Two arms of an indicator stand lie side by side at the elbow, squeezed together on this ring. Loose, they fold about it; tight, it holds them by friction.

- Each arm's hub has a flat face 6 mm from that arm's axis. In it is a 90 degree countersink, 13 mm wide at the face, leading to an 11 mm bore.
- Sliders of 10.95 mm diameter pass through each bore and stand 1.5 mm out of its face.
- The folded arms carry sockets of 20.5 and 15 mm diameter, which must pass each other with at least 0.5 mm between.
- Squeeze 3,000 N. The locked elbow must hold 1.7 N m at friction of 0.1.
- The hubs are aluminium. Oil and chips.
- 4,000 a year.

Flat faces would not centre the arms, and they grip less. I use the countersinks: a 90 degree cone on each end multiplies the squeeze by 1.41. At 6.15 mm mean radius, one end holds 0.1 × 3,000 × 1.41 × 6.15 mm = 2.6 N m against the 1.7 asked.

The cones must carry alone, so the ring's flat shoulders stay 0.2 mm off the hubs. Each nose goes 0.7 mm deep into its countersink.

Length follows from the sockets. Their radii add up to 17.75 mm and the hubs' faces account for 12, so with 0.5 mm clear the ring must hold the faces 6.25 apart. I make it 6.5.

The 11.2 mm bore clears the sliders, and the outside is 15 mm. It is a plain turned piece of free-cutting steel, blackened.

The model, in OpenSCAD:

```openscad
// Elbow ring.

$fn = 96;

EDGE = 0.3;
RING_D = 15;
RING_L = 6.5;
RING_BORE = 11.2;
// right-angled friction cones between ring and hubs
SEAT_D = 13;
SEAT_DEPTH = 0.7;
SEAT_GAP = 0.2;

r = RING_D / 2;
bore = RING_BORE / 2;
seat = SEAT_D / 2;
end = [
    [bore, -SEAT_DEPTH],
    [seat - SEAT_DEPTH, -SEAT_DEPTH],
    [seat + SEAT_GAP, SEAT_GAP],
    [r - EDGE, SEAT_GAP],
    [r, SEAT_GAP + EDGE]
];

module ring() {
    rotate_extrude()
        polygon(concat(
            end,
            [for (i = [len(end) - 1 : -1 : 0]) [end[i][0], RING_L - end[i][1]]]
        ));
}

ring();
```
